Pushing a shutter down 27.5 mm to free a circuit breaker's crank port turns this shaft by 18°, and its levers keep the port shut while the breaker is closed and hold the trip while the port is open. Along x from the truck's middle it turns in 12.2 mm holes at −369 to −363, −72 to −66 and 104 to 110, with a closed sheet at −369; it is slid in from the right through five levers with 12 mm bores and 4 mm cross pins at −309, −150, −77.5, 70 and 98.5, which point 170.9°, 97°, 0°, 26.3° and 94.3° upward from the rear. Someone may lean on the locked shutter with 250 N, 86 mm from the axis at x −309, and the lever at x 70 has to hold it; 400 a year.

A lock that twists open is no lock, so stiffness sets the diameter. Leaning on the shutter brings 250 × 0.086 = 21.5 N m, which runs 379 mm to the lever that holds. At 12 mm the twist is 21,500 × 379 / (80,000 × 1995) = 0.051 rad, and the shutter gives 4.4 mm. An 8 mm shaft would let it down by 22 of its 27.5 mm.

The shaft has one diameter throughout, since it must pass through all levers and holes. It is bright bar, faced to 479.5 mm, centreless ground to 11.94 mm and zinc plated. Its left end stops 0.5 mm short of the closed sheet, which keeps it from wandering that way.

Five 4 mm holes cross it, each square to its lever. These angles time the locks against each other. Each takes about 4 × 11.94² / 6 = 95 mm³ from the 334 mm³ with which the full round resists torsion. With so much drilling and only 21,500 / 239 = 90 MPa from the twist across a hole, free-cutting steel suits it.

CAD program (build123d, mm):

```python
"""Interlock shaft."""

from math import atan2, cos, degrees, radians, sin
from build123d import *

def polar(r, angle):
    return Vector(r * cos(radians(angle)), r * sin(radians(angle)))


def heading(v):
    return degrees(atan2(v.Y, v.X))


def swung(point, pivot, angle):
    return pivot + polar((point - pivot).length, heading(point - pivot) + angle)


RIGHT = (1, 0, 0)
REAR = (0, 1, 0)
UP = (0, 0, 1)
PLAY = 0.5  # side play of levers and links
RUN = 0.06  # taken off a pin or shaft that runs in its bore
EDGE = 0.5  # chamfer of turned edges and lead-in of bores
SMALL_PIN = 4
SIDE_X = 372
SIDE_T = 3
INSIDE_X = SIDE_X - SIDE_T
SHUTTER_TRAVEL = 27.5
LOCK, LOCK_D, LOCK_ARM_X = Vector(110, 290), 12, -314
LOCK_PIN = LOCK + Vector(-86, SHUTTER_TRAVEL / 2)
LOCK_SWING = 2 * (180 - heading(LOCK_PIN - LOCK))
SMALL_LEVER_T = 10
POSITION_X = -155
POSITION_PIN = LOCK + polar(60, 97)
PLATE_T = 6
LEFT_PLATE_X = -72
RIGHT_PLATE_X = 104
RIGHT_OUT = RIGHT_PLATE_X + PLATE_T
CAM = Vector(170, 515)
CAM_X = 64
CAM_T = 12
MAIN = Vector(258.6, 394.4)
LINK_PIN = MAIN + polar(55, 210)
HATCHET = CAM + Vector(-88, -30)
TRIP_REACH = 45.3
TRIP_ANGLE = 160
TRIP = HATCHET + polar(TRIP_REACH, TRIP_ANGLE)
PADDLE_TAIL = Vector(8, -46)
TOE_R = 6
LOCK_TRIP = 21  # degrees by which the lever at x 98.5 holds the trip shaft turned while the port is open; the latch lets go at 8
FINGER_TIP = swung(swung(TRIP + PADDLE_TAIL, TRIP, -LOCK_TRIP) + polar(2 * TOE_R, -5), LOCK, -LOCK_SWING)
LOCK_FINGER_X = RIGHT_PLATE_X - SMALL_LEVER_T - PLAY


def outline(*corners):
    """A polygon; a third number at a corner is its radius."""
    corners = [(*c, 0)[:3] for c in corners]
    if sum(a[0] * b[1] - a[1] * b[0] for a, b in zip(corners, corners[1:] + corners[:1])) < 0:
        corners.reverse()
    with BuildSketch() as sketch:
        Polygon(*[c[:2] for c in corners], align=None)
        for u, v, r in corners:
            if r:
                fillet(sketch.vertices().sort_by_distance((u, v, 0))[0], r)
    return sketch.sketch


ACROSS = {"x": (Plane.YZ, Vector(RIGHT)), "y": (Plane.XZ, Vector(REAR)), "z": (Plane.XY, Vector(UP))}


def turn(axis, *profile, at=(0, 0, 0), mode=Mode.ADD):
    """Revolves corners (radius, place along the axis) about that axis through at."""
    way, out = ACROSS[axis][1], Vector(REAR if axis == "x" else RIGHT)
    revolve(outline(*profile).moved(Plane(at, x_dir=out, z_dir=out.cross(way)).location), Axis(at, way), mode=mode)


def steps(*rounds):
    """The profile of a stepped shaft from (diameter, start, end) of each step."""
    return [(0, rounds[0][1]), *[(d / 2, h) for d, a, b in rounds for h in (a, b)], (0, rounds[-1][2])]


def shaft(*rounds, edges=(EDGE, EDGE)):
    """The same with chamfered ends."""
    first, (a, start), *middle, (b, end), last = steps(*rounds)
    return [first, (a - edges[0], start), (a, start + edges[0]), *middle, (b, end - edges[1]), (b - edges[1], end), last]


def bar(d, start, end, edge=1):
    return shaft((d, start, end), edges=(edge, edge))


def cross_hole(d, x, angle):
    """A pin hole through a shaft along x, square to an arm at that angle."""
    with Locations(Pos(x, 0, 0) * Rot(angle, 0, 0)):
        Cylinder(d / 2, 70, mode=Mode.SUBTRACT)


BLOCKER_TIP = LINK_PIN - Vector(0, 27)
LOCK_PINS = [(LOCK_ARM_X + SMALL_LEVER_T / 2, heading(LOCK_PIN - LOCK)), (CAM_X + CAM_T / 2, heading(BLOCKER_TIP - LOCK)),
             (LOCK_FINGER_X + SMALL_LEVER_T / 2, heading(FINGER_TIP - LOCK)), (LEFT_PLATE_X - PLAY - SMALL_LEVER_T / 2, 0),
             (POSITION_X + SMALL_LEVER_T / 2, heading(POSITION_PIN - LOCK))]

with BuildPart() as part:
    turn("x", *bar(LOCK_D - RUN, PLAY - INSIDE_X, RIGHT_OUT + 1, 0.5))
    for x, angle in LOCK_PINS:
        cross_hole(SMALL_PIN, x, angle)

result = part.part
```
